Six nozzles in a row, 9 mm apart, carry the disposable tips of a pipetting robot. Heights here count from the nozzle's lower end. The tip's socket is 5.1 mm across at a height of 3.5 mm, where a 3.3 × 1 mm O-ring has to seal it. A 3 mm stripper plate with 6.1 mm holes slides over the nozzle; springs lift it, and the nozzle must stop its upper face at 11 mm. The plastic cylinder block begins at 38 mm with a seat 5.55 mm wide and 1.3 deep for a 3.8 × 1 mm seal ring, followed by an M5 thread usable up to 52 mm. Air has to pass right through. Seating a tip pushes up with 25 N. The nozzle meets buffer and cleaning fluid, and a technician must be able to change it. We need 900 a year.

Everything but the hexagon lies round one axis, so the nozzle is turned from stainless 303 bar, which cuts freely, and is then passivated against buffer.

The lower end is 5 mm across with a taper into the tip. Its groove has a root of 3.4 mm, so the O-ring stands 5.4 mm wide and is squeezed 0.15 mm a side in the 5.1 mm socket. At 11 mm the body steps up to a hexagon, 6 mm across flats, whose corners, 6.9 mm across, stop the stripper plate beside its 6.1 mm holes. From 19 mm on the body is a round collar of 7 mm, which leaves 2 mm between neighbours.

At 38 mm the collar's shoulder lands on the block. Behind it a 3.9 mm neck squeezes the seal ring to 0.825 mm, about 17 %, and the M5 thread runs on to 51 mm.

A 2 mm hole through 51 mm would be 25 diameters deep. Drilling 2.5 mm for 29 mm from the top and 2 mm for the rest keeps each hole under 12 diameters and leaves 0.7 mm of wall at neck and groove. 
The hexagon is there so that a technician can change a nozzle that stands between two others. Two flats on the collar, 6 mm apart, wouldn't do: the next nozzle's collar leaves only 2.5 mm for a jaw, and those of an ordinary 6 mm spanner are about 4 mm wide. With the stripper plate off, a hollow 6 mm nut driver less than 11 mm across passes over the O-ring and reaches the hexagon from below. It must be hollow for at least 19 mm, and short, as the raised nozzles stand 140 mm above the deck.

The part in FreeCAD (millimetres):

```python
"""Nozzle."""

import math

import FreeCAD as App
import Part
from FreeCAD import Vector

SLIDE_Z = (120, 203)
PLATE_T = 10
SHELF_Z = (SLIDE_Z[0] - PLATE_T, SLIDE_Z[0])
BARREL_Z = (38, SHELF_Z[0])
NOZZLE_D, NOZZLE_COLLAR_D, NOZZLE_BORE, NOZZLE_THREAD, NOZZLE_RING_Z = 5, 7, 2, (5, 13), 3.5
NOZZLE_TAPER, NOZZLE_GROOVE, NOZZLE_RELIEF, NOZZLE_THROAT = 1.5, (3.4, 1.3), (3.9, 1.6), (2.5, 29)
NOZZLE_HEXAGON = (6, 8)  # across flats, and height
STRIPPER_Z = (8, 11)


def about(half, middle=0):
    return middle - half, middle + half


def turned(profile):
    """Revolves (radius, z) corners about z."""
    points = [Vector(x, 0, z) for x, z in profile]
    face = Part.Face(Part.makePolygon(points + points[:1]))
    return face.revolve(Vector(0, 0, 0), Vector(0, 0, 1), 360)


r, collar, seat, bore = NOZZLE_D / 2, NOZZLE_COLLAR_D / 2, BARREL_Z[0], NOZZLE_BORE / 2
thread, end = NOZZLE_THREAD[0] / 2, BARREL_Z[0] + NOZZLE_THREAD[1]
groove, root, neck, relief = about(NOZZLE_GROOVE[1] / 2, NOZZLE_RING_Z), NOZZLE_GROOVE[0] / 2, NOZZLE_RELIEF[0] / 2, seat + NOZZLE_RELIEF[1]
p = turned([(bore, 0), (r - 0.5, 0), (r, NOZZLE_TAPER), (r, groove[0]), (root, groove[0]), (root, groove[1]), (r, groove[1]), (r, STRIPPER_Z[1]), (collar, STRIPPER_Z[1]),
            (collar, seat), (neck, seat), (neck, relief), (thread, relief), (thread, end - 0.6), (thread - 0.6, end), (bore, end)])
p = p.cut(Part.makeCylinder(NOZZLE_THROAT[0] / 2, NOZZLE_THROAT[1], Vector(0, 0, end - NOZZLE_THROAT[1])))

# a hexagon for a nut driver; its corners stop the stripper plate
corner = NOZZLE_HEXAGON[0] / 2 / math.cos(math.radians(30))
corners = [Vector(corner * math.cos(math.radians(60 * k)), corner * math.sin(math.radians(60 * k)), STRIPPER_Z[1]) for k in range(6)]
hexagon = Part.Face(Part.makePolygon(corners + corners[:1])).extrude(Vector(0, 0, NOZZLE_HEXAGON[1]))
around = Part.makeCylinder(collar + 1, NOZZLE_HEXAGON[1], Vector(0, 0, STRIPPER_Z[1])).cut(hexagon)

result = p.cut(around).removeSplitter()
Part.show(result)
```
